Four of these carry a loading plate on its linear bearing blocks, two on each side. Heights are from the block's top face, distances outward from the plate's side face.

- Block: four M5 threads, 7 mm deep, at 44 and 76 mm out and 18 mm either side of the middle.
- Plate: its edge profile reaches from 8 mm below to 62 mm above. A groove for M6 nuts runs along it at 44.5 mm.
- Table posts stand 85 mm out, and the bracket travels past them.
- Nothing may rise above the edge profile, where the plate's top lies.
- Worst load: 630 N down, from a quarter of the plate's weight and the whole 500 N batch over one bracket.
- Made for 40 machines a year, so 160 pieces.

One face is upright and the other flat, so this is a piece of angle. I saw it 80 mm long from 6063-T6, 6 mm thick, and drill six holes. Angle isn't stocked with legs of 84 and 62 mm, so I start from 100 x 100 x 6 and mill both legs to width.

The flat leg is 84 mm wide and covers the whole block, with four 5.5 mm holes. An M5 x 12 screw then enters 6 of the block's 7 mm. The leg's edge passes the posts with only 1 mm to spare, so the table frame has to be set square before the plate runs.

The upright leg is 62 mm high, level with the edge profile's top. Two 6.6 mm holes, 50 mm apart, meet its groove.

The load acts 60 mm from the block's middle. If the upright leg takes all of that bending at its holes, the stress is 630 x 60 / (66.8 x 6² / 6) = 94 MPa, below the alloy's proof stress of about 170.

CAD program (build123d, mm):

```python
"""Lower bracket."""

from build123d import *

RIGHT = (1, 0, 0)
BACK = (0, 1, 0)
UP = (0, 0, 1)
DOWN = (0, 0, -1)
SIDES = (-1, 1)
CLEAR = {3: 3.4, 4: 4.5, 5: 5.5, 6: 6.6, 8: 9, 10: 11, 12: 13.5}
RAILS = {
    15: dict(w=15, h=15, waist=11, pitch=60, m=4, hole=4.5, head=7.5, sink=5.3, top=28, gap=4.3, block=(61, 34), steel=39, holes=(26, 26), deep=5),
    20: dict(w=20, h=17.5, waist=14.6, pitch=60, m=5, hole=6, head=9.5, sink=8.5, top=30, gap=4.6, block=(77, 44), steel=50, holes=(36, 32), deep=7),
    25: dict(w=23, h=22, waist=16.6, pitch=60, m=6, hole=7, head=11, sink=9, top=40, gap=5.5, block=(84, 48), steel=58, holes=(35, 35), deep=8),
    30: dict(w=28, h=26, waist=20.5, pitch=80, m=8, hole=9, head=14, sink=12, top=45, gap=6, block=(97, 60), steel=70, holes=(40, 40), deep=10),
}
PROFILE = 50
HALF = PROFILE / 2
POST_X = 1200
MID_Z = 595
INNER_X = POST_X - PROFILE
PLATE_W = 2180
PLATE_BEAM = (35, 70)
LOWER_Z = 642
PLATE_GROOVES = (PLATE_BEAM[1] / 4, PLATE_BEAM[1] * 3 / 4)
ANGLE_T = 6
LOWER_SEAT = MID_Z + HALF + RAILS[20]["top"]
LOWER_BRACKET = (84, 62, 80)
HANGER_HOLES = (-25, 25)


def at(origin, way=UP, x_way=None):
    """The place whose z axis points along way."""
    return Plane(origin, x_way or (BACK if abs(Vector(way).X) > 0.9 else RIGHT), way).location


def rods(d, points, way, length, mode=Mode.ADD):
    with Locations(*[at(p, way) for p in points]):
        Cylinder(d / 2, length, align=(Align.CENTER, Align.CENTER, Align.MIN), mode=mode)


def holes(d, points, way, depth):
    rods(d, points, way, depth, Mode.SUBTRACT)


def prism(outline, plane, start, end, mode=Mode.ADD):
    with BuildSketch(plane.offset(start)) as flat:
        Polygon(*outline, align=None)
    extrude(flat.sketch, amount=end - start, dir=plane.z_dir, mode=mode)


def angle_bar(w, h, length, t=ANGLE_T):
    """An angle along y, its corner on the y axis and its legs along x and z."""
    prism([(0, 0), (w, 0), (w, t), (t, t), (t, h), (0, h)], Plane.XZ, -length / 2, length / 2)


def on_z(points, z):
    return [(x, y, z) for x, y in points]


def on_x(points, x):
    return [(x, y, z) for y, z in points]


def around(centres, pattern):
    return [(a + u, b + v) for a, b in centres for u, v in pattern]


def grid(a, b):
    return [(s * a / 2, t * b / 2) for s in SIDES for t in SIDES]


def block_holes(size, along_x=False):
    return grid(*RAILS[size]["holes"][:: 1 if along_x else -1])


LOWER_BLOCK = around([(INNER_X - PLATE_W / 2, 0)], block_holes(20))
LOWER_GROOVE = [(y, LOWER_Z + PLATE_GROOVES[1] - LOWER_SEAT) for y in HANGER_HOLES]

with BuildPart() as angle:
    angle_bar(*LOWER_BRACKET)
    holes(CLEAR[5], on_z(LOWER_BLOCK, ANGLE_T), DOWN, ANGLE_T)
    holes(CLEAR[6], on_x(LOWER_GROOVE, 0), RIGHT, ANGLE_T)

result = angle.part
```
